- Holds a monitor's leads down where they leave the tail of its stand, and closes the gap they leave by.
- Datum: counter under the hinge; x forward, z up, mm.
- It stands on a steel base plate, top at z 10 and 4 mm thick. Two 3.5 x 13 mm tapping screws come up through the plate at x -59, y ±12.
- Leads arrive in an 11 mm wide slot of the plate that ends at x -66. Behind that the plate is cut away, 33 mm wide.
- Leads are laid in from below, without tools.
- The stand's shell leaves a channel behind x -66: 28.4 mm wide at z 0, narrowing 2 degrees a side, 44.2 mm high, ending at x -98 at its foot and, as the tail slopes, at x -70 by z 35. In front of x -66 there is room to x -48 and y ±20.
- A cable tie that opens by hand can be fitted elsewhere to take any tug, so the clip feels only the leads' own spring.
- Seen from the customer's side; cleaned with wet cloths.
- 20,000 a year, from moulds without lifters.

With almost no load and a visible face, this is a small ABS moulding. A 2 mm back stands across the channel, and a hook runs rearward from its top at z 44, bends at a rounded knee and ends 23.5 mm above the counter. The leads lie under it.

An arch in the back, 11 mm wide at its foot and 18 mm high, lets the leads through. It is open at the bottom, so a lead goes in from below with its plug already past.

Everything under the hook also opens downward. One core forms it with no slide or lifter, and the back leans 0.6 mm over its height as draft. The sides taper 2 degrees to follow the channel, with 0.2 mm of play.

Two cored posts, 12 mm high, take the screws. Through the 4 mm plate, 9 mm of each screw bites. Short ribs tie the posts to the back.

The model, in FreeCAD:

```python
"""Cable clip. A hook that holds the leads down, on a back that is screwed to the base plate."""

import math

import FreeCAD as App
import Part
from FreeCAD import Vector

SHUT_OFF = 3
BOSS_D = 7
PILOT = 2.9
CORE_DRAFT = 0.6
FOOT_H = 6
BASE_T = 4
BASE_TOP = FOOT_H + BASE_T
CLIP_W = 28
CLIP_X = -66
CLIP_DRAFT = 2
CHANNEL_L = 36
CLIP_WALL, CLIP_LEAN, CLIP_POST_H, CLIP_ARCH = 2, 0.6, 12, (11, 18)
CLIP_POSTS = [(-59, y) for y in (-12, 12)]
CLIP_TOP, CLIP_KNEE = 44, 5  # height of the hook's root, and the round of its knee
CLIP_HOOK = [(CLIP_X + 2, CLIP_TOP), (-86, 35), (-93, 23.5)]  # root, knee and tip, outside and inside
CLIP_UNDER = [(CLIP_X, CLIP_TOP - 3.5), (-84.5, 33), (-90.5, 23.5)]


def hook_prism(hook, rest, radius):
    """A prism across the clip, with the knee of the hook rounded."""
    knee = Vector(hook[1][0], 0, hook[1][1])
    points = [Vector(x, CLIP_W, z) for x, z in hook + rest]
    prism = Part.Face(Part.makePolygon(points + points[:1])).extrude(Vector(0, -2 * CLIP_W, 0))
    edge = min(prism.Edges, key=lambda e: e.CenterOfMass.distanceToPoint(knee))
    return prism.makeFillet(radius, [edge])


def drafted_bar(x, length, y, width, z, height, draft):
    """A bar along X from x, centred on y, whose sides lean in by the draft from z upwards."""
    foot = width / 2
    top = foot - height * math.tan(math.radians(draft))
    points = [
        Vector(x, y - foot, z),
        Vector(x, y + foot, z),
        Vector(x, y + top, z + height),
        Vector(x, y - top, z + height),
    ]
    return Part.Face(Part.makePolygon(points + points[:1])).extrude(Vector(length, 0, 0))


def bosses(z, places, height, d=BOSS_D, pilot=PILOT):
    """Cored posts for tapping screws, from their tops at z down to the base plate, where the screws enter."""
    spread = height * math.tan(math.radians(CORE_DRAFT))
    down = Vector(0, 0, -1)
    posts = []
    for x, y in places:
        mouth = Vector(x, y, z)
        tube = Part.makeCone(d / 2, d / 2 + spread, height, mouth, down)
        core = Part.makeCone(pilot / 2, pilot / 2 - spread, height, mouth, down)
        posts.append(tube.cut(core))
    return posts


def channel():
    """The room that the cable clip takes between the tail's lobes."""
    return drafted_bar(CLIP_X - CHANNEL_L, 2 * CHANNEL_L, 0, CLIP_W, 0, CLIP_TOP, CLIP_DRAFT)


def under_hook():
    """The room under the cable clip's hook, and the arch through its back by which the leads come out."""
    tip, foot = CLIP_UNDER[-1], (CLIP_X + CLIP_LEAN, BASE_TOP)
    room = hook_prism(
        CLIP_UNDER,
        [(2 * tip[0], tip[1]), (2 * tip[0], BASE_TOP), foot],
        CLIP_KNEE - CLIP_WALL,
    )
    width, height = CLIP_ARCH
    arch = drafted_bar(CLIP_X - 1, 2 * CLIP_WALL, 0, width, BASE_TOP, height, SHUT_OFF)
    shoulders = [
        e for e in arch.Edges
        if e.BoundBox.YLength < 0.01 and e.BoundBox.ZMin > BASE_TOP + height / 2
    ]
    arch = arch.makeFillet(CLIP_KNEE - CLIP_WALL, shoulders)
    return room.fuse(arch)


foot = (CLIP_X + CLIP_LEAN + CLIP_WALL, BASE_TOP)
clip = hook_prism(CLIP_HOOK, [(CLIP_HOOK[-1][0], BASE_TOP), foot], CLIP_KNEE).common(channel())

# ribs tie the posts to the back
ribs = [
    drafted_bar(CLIP_X + CLIP_WALL, 1.5 * CLIP_WALL, y, CLIP_WALL, BASE_TOP, CLIP_POST_H, CORE_DRAFT)
    for _, y in CLIP_POSTS
]

result = (
    clip.multiFuse(ribs + bosses(BASE_TOP + CLIP_POST_H, CLIP_POSTS, CLIP_POST_H))
    .cut(under_hook())
    .removeSplitter()
)
Part.show(result)
```
